- A silver accent on the right shoulder of a blue pool robot's lid, 30,000 a year.
- Datum: X forward from the rear axle, Y to the left, Z up from the pool floor.
- The lid's skin is doubly curved and 3 mm thick. Points on it (X, Y, Z): (90, −58, 266), (90, −94, 260), (160, −61, 259), (160, −97, 252), (220, −66, 246), (220, −99, 239), (270, −72, 228), (270, −101, 222).
- Two upright 4 mm holes in the lid at (140, −84) and (222, −85).
- Must stay on the shoulder, between X 95 and 265 and Y −65 and −105.
- Years of sun and chlorinated water; knocks from hands and pool walls.
- Placed by hand, without a fixture.

The colour has to last outdoors, so the part is moulded in silver ASA rather than painted. It is a slim blade about 139 mm long and 29 mm wide, pointed toward both ends.

Its underside follows the lid's skin at 0.35 mm, the room for a film of glue. The top follows the same skin, so the thickness is 1.7 mm, and the trim stands only about 2 mm proud. A shallow field, 0.5 mm deep, breaks up its face.

Glue alone would let it slide while it sets. Two pegs of 3.9 mm drop into the lid's holes and place it without a fixture. They stand upright, not square to the sloping skin, because the holes do, and because they then leave the mould in its opening direction. They reach 5.5 mm down, right through the 3 mm lid, and have tapered tips so that they find the holes.

Solid pegs, at 3.9 mm, would be more than twice as thick as the 1.7 mm face above them, and each would leave a sink mark in the silver. So each peg has a 2 mm hole, 5.5 mm deep from its tip, which leaves a wall of about 0.9 mm at its root. The hole stops level with the lid's skin, 0.35 mm short of the face, so the plastic over its middle is about 2 mm thick. It is slightly wider at its mouth, so that it slips off its core pin.

The model, in build123d:

```python
"""Right trim."""

import functools
import math
from build123d import *

SIDE = Plane.XZ  # sketch x is X, sketch y is Z, and its normal points to -Y
CUT, KEEP = Mode.SUBTRACT, Mode.INTERSECT


def tan(degrees):
    return math.tan(math.radians(degrees))


def outline(corners, inset=0):
    """A closed outline through corners (x, y) or (x, y, radius), moved inward by inset."""
    spots = [Vector(c[0], c[1]) for c in corners]
    sense = math.copysign(1, sum(a.cross(b).Z for a, b in zip(spots, spots[1:] + spots[:1])))
    bends = []
    for k, corner in enumerate(corners):
        into, out = (spots[k] - spots[k - 1]).normalized(), (spots[(k + 1) % len(spots)] - spots[k]).normalized()
        turn = math.atan2(into.cross(out).Z, into.dot(out))
        inward = (Vector(-into.Y, into.X) + Vector(-out.Y, out.X)).normalized() * sense
        tip = spots[k] + inward * (inset / math.cos(turn / 2))
        hollow = math.copysign(1, turn * sense)
        radius = max(corner[2] - inset * hollow, 0.3) if len(corner) > 2 and corner[2] else 0
        leg = radius * math.tan(abs(turn) / 2)
        bends.append((tip - into * leg, tip + inward * (hollow * radius * (1 / math.cos(turn / 2) - 1)), tip + out * leg, radius))
    edges = []
    for (start, middle, end, radius), following in zip(bends, bends[1:] + bends[:1]):
        if radius:
            edges.append(Edge.make_three_point_arc(start, middle, end))
        if (following[0] - end).length > 1e-6:
            edges.append(Edge.make_line(end, following[0]))
    return Wire(edges)


def stack(corners, levels, plane=Plane.XY, smooth=False):
    """A loft through one outline at levels (height, inset)."""
    solid = Solid.make_loft([plane.offset(height) * outline(corners, inset) for height, inset in levels], ruled=not smooth)
    if smooth:
        return solid
    flat = lambda face: Face(Wire.make_polygon([face.position_at(u, v) for u, v in ((0, 0), (1, 0), (1, 1), (0, 1))]))
    return Solid(Shell([flat(face) if face.geom_type == GeomType.BSPLINE and face.is_planar else face for face in solid.faces()]))


def prism(corners, start, end, draft=0, inset=0, plane=Plane.XY):
    """An outline extruded from start to end; with draft it shrinks on the way."""
    if draft:
        return stack(corners, [(start, inset), (end, inset + abs(end - start) * tan(draft))], plane)
    return Solid.extrude(plane.offset(start) * Face(outline(corners, inset)), plane.z_dir * (end - start))


def turned(corners, inset=0):
    """An outline (radius, z) revolved about Z."""
    return Solid.revolve(SIDE * Face(outline(corners, inset)), 360, Axis.Z)


def one(builder):
    """The finished piece: one valid solid."""
    (solid,) = builder.part.solids()
    return solid


SKIRT_Z = 60
SKIN = [(-170, 140, (104, 256), (50, 262), 265), (-100, 142, (109, 260), (52, 266), 269), (-40, 145, (114, 261), (54, 269), 273), (20, 147, (119, 256), (56, 269), 276),
        (90, 147.5, (123, 248), (58, 266), 278), (160, 147.5, (125, 236), (61, 259), 277), (220, 147.5, (126, 223), (66, 246), 268), (270, 147.5, (124, 209), (72, 228), 250),
        (310, 147.5, (117, 199), (76, 209), 224), (345, 146, (103, 190), (76, 193), 197), (390, 142, (78, 168), (58, 170), 172)]
TRIM = [(107, 84, 2), (150, 99, 150), (215, 99, 120), (253, 82, 2), (215, 70, 90), (130, 69, 30)]
TRIM_FIELD, TRIM_FIELD_DEPTH = [(148, 76, 2), (158, 94, 3), (212, 93, 3), (204, 76, 2)], 0.5
TRIM_PEGS, TRIM_T, TRIM_GLUE = [(140, 84), (222, 85)], 1.7, 0.35


def skin_net(row):
    """The Bezier points of half a section: flank, shoulder and hump."""
    _, w, (ys, zs), (yv, zv), crown = row
    high, peak = zs - SKIRT_Z, zv + (crown - zv) * 4 / 3
    return [(w, SKIRT_Z), (w - 2, SKIRT_Z + 0.5 * high), (w - 4, zs - 0.17 * high), (ys, zs),
            (ys - 0.25 * (ys - yv), zs + 0.55 * (zv - zs)), (ys - 0.6 * (ys - yv), zs + 0.92 * (zv - zs)), (yv, zv), (0.62 * yv, peak), (-0.62 * yv, peak)]


@functools.cache
def skin_tube(inset):
    nets = [[Vector(row[0], y, z) for y, z in skin_net(row)] for row in SKIN]
    wires = []
    for k, net in enumerate(nets):
        ahead, behind, points = nets[min(k + 1, len(nets) - 1)], nets[max(k - 1, 0)], []
        for i, spot in enumerate(net[:-1]):
            ways = [(b - a).normalized() for a, b in ((net[max(i - 1, 0)], spot), (spot, net[i + 1])) if a != b]
            normal = sum((Vector(0, w.Z, -w.Y) for w in ways), Vector()).normalized()
            along = ahead[i] - behind[i]
            points.append(spot - normal * (inset * math.hypot(1, along.dot(normal) / along.X) / normal.dot(Vector(0, ways[0].Z, -ways[0].Y))))
        points[0] = Vector(points[0].X, points[0].Y, SKIRT_Z - inset)
        right = [Vector(p.X, -p.Y, p.Z) for p in points]
        spans = [points[0:4], points[3:7], [points[6], points[7], right[7], right[6]], right[6:2:-1], right[3::-1]]
        wires.append(Wire([*(Edge.make_bezier(*span) for span in spans), Edge.make_line(right[0], points[0])]))
    return Solid.make_loft(wires)


def skin_z(x, y, inset=0):
    """The height of the skin over a point."""
    return max(point.Z for point, _ in skin_tube(inset).find_intersection_points(Axis((x, y, 0), (0, 0, 1))))


@functools.cache
def make_left_trim():
    with BuildPart() as trim:
        add(prism(TRIM, 215, 280, 1))
        add(skin_tube(-TRIM_T - TRIM_GLUE), mode=KEEP)
        add([skin_tube(-TRIM_GLUE), prism(TRIM_FIELD, 215, 280, -1) - skin_tube(TRIM_FIELD_DEPTH - TRIM_T - TRIM_GLUE)], mode=CUT)
        for at in TRIM_PEGS:
            top = skin_z(*at)
            add(Pos(*at) * turned([(0, top - 5.5), (1.6, top - 5.5), (1.88, top - 4.8), (1.95, top + 1.1), (0, top + 1.1)]) & skin_tube(-1))
            add(Pos(*at) * turned([(0, top - 6), (1.05, top - 6), (1, top), (0, top)]), mode=CUT)  # cored from the tip, so that the face doesn't sink
    return one(trim)


@functools.cache
def make_right_trim():
    with BuildPart() as trim:
        add(mirror(make_left_trim(), Plane.XZ, mode=Mode.PRIVATE))
    return one(trim)


result = make_right_trim()
```
